Between the drone's hull and its removable right wing there is a gap that needs a fixed stub. It gives the air a smooth path, holds the wing's connector and supports the tubes that the wing slides onto.

Datum: the main tube's axis at the wing's root face; y aft, z up.

- Wing root: NACA 3412, chord 349, leading edge 138 mm ahead of the datum and 6 mm below it, 2.6° nose up, 0.4° dihedral. The tubes run level.
- Hull side: 14 mm inboard of the root face at the wing's top, about 20 mm at its underside.
- Main sleeve: 32 mm outside, at (0, 0). Rear sleeve: 14 mm, at (92, -6).
- Latch nose: 12 mm, at (113, -6).
- Connector socket: 24 long, 12 high and 12 deep, flush with the root face, at (-66, -2), wires leaving inboard.

The rear sleeve pushes up or down with up to 240 N in hard hover control. Outdoors, rain, -20 to 55 °C. Quantity: 150 a year.

The stub has a wing section on one face and a curved hull on the other, with four openings between. Sintered PA12 makes it in one piece with no tool.

The outside flares from 0.8 mm proud of the wing at the root to about 3.5 mm at the hull, which widens the glued edge there. The inboard face is cut to the hull's own curve, less a glue line.

Inside, it is hollow to save mass, behind a 2 mm wall at the root face. Bosses run from that wall to the hull round each sleeve, 2.4 mm thick. The rear one is about 15 mm long, so 240 N over 14 x 15 mm presses with only 1.1 MPa.

The socket sits in a pocket 24.2 x 12.2 mm and 12 mm deep. A smaller window behind it leaves a 1 mm ledge that stops the socket when the wing's plug pushes in. The latch nose has a 12.2 mm bore.

CAD program (CadQuery, mm):

```python
"""Right root fairing, in the right wing's own frame.

x runs along the span toward the left wing, from the drone's centre plane, y aft along the chord and z up, square to both.
The frame is tilted with the wing, by 2.6 degrees nose up and 0.4 of dihedral. The brief's datum lies at (-120, -22.2, 12.6).
"""

import math
import cadquery as cq

laminate = 2
bond = 0.1  # glue line
pod_rows = [(-580, 0, 347, 347, 347, 0), (-570, 16, 366, 353, 334, 3), (-550, 33, 386, 367, 323, 10), (-517, 55, 409, 389, 313, 22),
            (-462, 79, 435, 417, 303, 38), (-400, 94, 454, 439, 296, 50), (-330, 103, 467, 453, 292, 55), (-285, 106, 471, 458, 291, 56),
            (-150, 107, 475, 463, 291, 56), (-40, 107, 471, 459, 291, 56), (60, 107, 459, 447, 291, 56), (165, 106, 441, 428, 291, 56),
            (240, 98, 428, 413, 291, 54), (310, 77, 414, 396, 297, 38), (400, 38, 388, 362, 315, 10)]
pod_nose, pod_end = pod_rows[0][0], pod_rows[-1][0]
nose_flat = 0.3
span, tip_cap, wing_z, incidence, dihedral = 3000, 10, 418, 2.6, 0.4
boom_x = 617
root, tip = 120, span / 2 - laminate - tip_cap
lead_root, lead_tip, trail_root, trail_tip = -160, -82, 189, 159
thick, camber = 0.12, 0.03
wing_at = cq.Location((0, 0, wing_z), (0, 1, 0), -dihedral) * cq.Location((0, 0, 0), (1, 0, 0), -incidence)  # the left wing
skin = 0.9
joiners = {"main": (-22, 30), "rear": (70, 12)}  # station, outside; each slides in a sleeve 2 larger
rib_web = 2
pin_reach = 21
snout_d = 12
plug_y = -88
plug_w = 12
plug_l = 24
socket_h = 12


def bore(place, d, z0, z1):
    """A round body along the z of a place."""
    return cq.Workplane(cq.Plane(place)).workplane(offset=z0).circle(d / 2).extrude(z1 - z0)


def block(place, w, l, z0, z1):
    """A square-cornered body along the z of a place."""
    return cq.Workplane(cq.Plane(place)).workplane(offset=z0).rect(w, l).extrude(z1 - z0)


def closed(*runs):
    """A wire through runs of points: a spline for each run, and straight lines between them."""
    edges = []
    for run, after in zip(runs, runs[1:] + runs[:1]):
        edges.append(cq.Edge.makeSpline(run, parameters=list(range(len(run)))))
        if (run[-1] - after[0]).Length > 1e-6:
            edges.append(cq.Edge.makeLine(run[-1], after[0]))
    return cq.Wire.assembleEdges(edges)


def between(stations, values, at):
    """A smooth curve through the values that never overshoots them."""
    steps = [b - a for a, b in zip(stations, stations[1:])]
    rates = [(b - a) / h for a, b, h in zip(values, values[1:], steps)]
    slopes = [rates[0], *(3 * (g + h) / ((2 * h + g) / p + (h + 2 * g) / q) if p * q > 0 else 0 for p, q, g, h in zip(rates, rates[1:], steps, steps[1:])), rates[-1]]
    k = min(max(sum(s <= at for s in stations) - 1, 0), len(steps) - 1)
    t, h = (at - stations[k]) / steps[k], steps[k]
    return (1 + 2 * t) * (1 - t) ** 2 * values[k] + t * (1 - t) ** 2 * h * slopes[k] + t * t * (3 - 2 * t) * values[k + 1] + t * t * (t - 1) * h * slopes[k + 1]


def closing_in(first, last, steps):
    """Stations for a loft, closer together toward its end."""
    return [first + (last - first) * math.sin(1.4 * k / steps) / math.sin(1.4) for k in range(steps + 1)]


def chine(y):
    return between([row[0] for row in pod_rows], [row[3] for row in pod_rows], y)


def hull_wire(y, count=12):
    """The hull's outline at station y, from its right chine to its left; the flat belly parts it in two."""
    stations = [math.sqrt(row[0] - pod_nose) for row in pod_rows]
    half, belly, flat = (between(stations, [row[k] for row in pod_rows], math.sqrt(max(y - pod_nose, 0))) for k in (1, 4, 5))
    edge = chine(y)
    drop = edge - belly
    bilge = flat + 0.55 * (half - flat)
    poles = [(flat, belly), (bilge - 0.1 * (half - flat), belly), (bilge, belly + 0.1 * drop), (half - 0.2 * (half - flat), belly + 0.45 * drop), (half, edge)]
    left = []
    for n in range(count + 1):
        t = n / count
        x, z = (sum(math.comb(4, k) * t ** k * (1 - t) ** (4 - k) * p[i] for k, p in enumerate(poles)) for i in (0, 1))
        left.append(cq.Vector(x, y, z))
    right = [cq.Vector(-p.x, p.y, p.z) for p in left[::-1]]
    return closed(right, left)


def pod_stations(first, last, steps=56):
    """Stations for a loft, with the nose's distance from the first and the last."""
    return [pod_nose + q * q for q in closing_in(math.sqrt(first), math.sqrt(last), steps)]


def edges_at(x):
    share = (x - root) / (tip - root)
    return lead_root + share * (lead_tip - lead_root), trail_root + share * (trail_tip - trail_root)


def mean_z(chord, u):
    """The height of the section's mean line."""
    return camber * chord * (u * (0.8 - u) / 0.16 if u < 0.4 else (0.2 + 0.8 * u - u * u) / 0.36)


def foil_point(x, u, side, depth=0.0):
    """A NACA four-digit section, with a trailing edge two skins thick; u is the share of the chord, side 1 or -1 the face."""
    lead, trail = edges_at(x)
    chord = trail - lead

    def outside(u):
        half = 5 * thick * (0.2969 * math.sqrt(u) - 0.126 * u - 0.3516 * u ** 2 + 0.2843 * u ** 3 - 0.1036 * u ** 4) * chord + skin * u
        return cq.Vector(x, lead + u * chord, mean_z(chord, u) + side * half)

    if u in (0, 1):
        return cq.Vector(x, trail, side * (skin - depth)) if u else cq.Vector(x, lead + depth, 0)
    along = (outside(u + 1e-6) - outside(u - 1e-6)).normalized()
    return outside(u) + cq.Vector(0, along.z, -along.y) * (depth * side)


def foil_run(x, side, depth=0.0, upto=1.0):
    return [foil_point(x, upto * (k / 24) ** 2, side, depth) for k in range(25)]


def foil_wire(x, depth=0.0, upto=1.0):
    return closed(foil_run(x, 1, depth, upto)[::-1] + foil_run(x, -1, depth, upto)[1:])


def mid_point(x, y):
    lead, trail = edges_at(x)
    return cq.Vector(x, y, mean_z(trail - lead, (y - lead) / (trail - lead)))


def joiner_at(which):
    """The joiner's middle in the pod, with z along it; it runs level to the middle of both boom ribs."""
    _, y, z = (wing_at * cq.Location(mid_point(boom_x, joiners[which][0]))).toTuple()[0]
    return cq.Location((0, y, z), (0, 1, 0), 90)


def sleeve_body(which, x0, x1, grow=2 * bond):
    """The room of a joiner's sleeve, in the wing's frame."""
    return bore(wing_at.inverse * joiner_at(which), joiners[which][1] + 2 + grow, x0, x1)


plug = cq.Location(mid_point(root, plug_y), (0, 1, 0), 90)  # on the wing's root face, with z outboard
pin = wing_at.inverse * joiner_at("rear") * cq.Location((0, pin_reach, root - bond))  # the left latch pin's shoulder; it runs with the joiners

hull = cq.Solid.makeLoft([hull_wire(y) for y in pod_stations(nose_flat, pod_end - pod_nose)])

pocket = (
    cq.Workplane(obj=cq.Solid.makeLoft([foil_wire(x, 0.5, 0.92) for x in (90, root - rib_web)], True))
    .cut(sleeve_body("main", 80, 125, 5))
    .cut(sleeve_body("rear", 80, 125, 5))
    .cut(block(plug, 16, 28, 1, -40))
    .cut(bore(pin, 2 * snout_d, 1, -40))
)

fairing = (
    cq.Workplane(obj=cq.Solid.makeLoft([foil_wire(96, -4.5), foil_wire(root, -0.8)], True))
    .cut(pocket)
    .cut(cq.Workplane(obj=hull.moved(wing_at.inverse * cq.Location((bond, 0, 0)))))
    .cut(sleeve_body("main", 80, 125))
    .cut(sleeve_body("rear", 80, 125))
    # the seat of a blind-mate connector, and the window behind it for its wires
    .cut(block(plug, plug_w + 2 * bond, plug_l + 2 * bond, 5, -socket_h))
    .cut(block(plug, plug_w - 2, plug_l - 2, 0, -socket_h - 6))
    .cut(bore(pin, snout_d + 2 * bond, 1, -40))
)

result = fairing.mirror("YZ")
```
